Forty of these pins form the fixed inner toothing of a robot reducer, on a 77 mm radius, and 200,000 are used a year. Each lies loose in a nearly half-round iron groove of 6.003 mm diameter and turns there as two hardened discs, 14.4 mm wide and side by side, roll past with up to 1.5 kN apiece. From one groove end, bearing rings close the space at 0 and 33.2 mm; they must seat on the housing and never on a pin, and play in the groove should stay at a few microns, in grease.

With 200,000 a year, every operation left out counts. The pin is cut from 100Cr6 wire and squared in one blow, then hardened through, because its whole surface rolls against hard discs: 1.5 kN over 14.4 mm is about 100 N per millimetre.

Only the diameter needs precision. It is ground centreless to 6 mm and sorted in groups of 0.002 mm, so that each housing gets pins with the same small play in its 6.003 mm grooves.

The ends stay as headed. A length of 32.6 mm leaves 0.6 mm between the bearing rings, which takes up the scatter of unground ends without a pin ever holding a ring off its seat. Chamfers of 0.4 mm at both ends help the pin slide into its groove.

CAD program (FreeCAD, mm):

```python
"""Ring pin, along Z. The origin is at its middle, which lies midway between the bearing rings, 16.6 from the groove end."""

import FreeCAD as App
import Part
from FreeCAD import Vector

PIN_D = 6  # pins, housings and pairs of discs are matched in size groups of 0.002
PIN_L = 32.6  # the ends stay as headed
PIN_END = 0.4

pin = Part.makeCylinder(PIN_D / 2, PIN_L, Vector(0, 0, -PIN_L / 2))
pin = pin.makeChamfer(PIN_END, [e for e in pin.Edges if isinstance(e.Curve, Part.Circle)])

result = pin
Part.show(result)
```
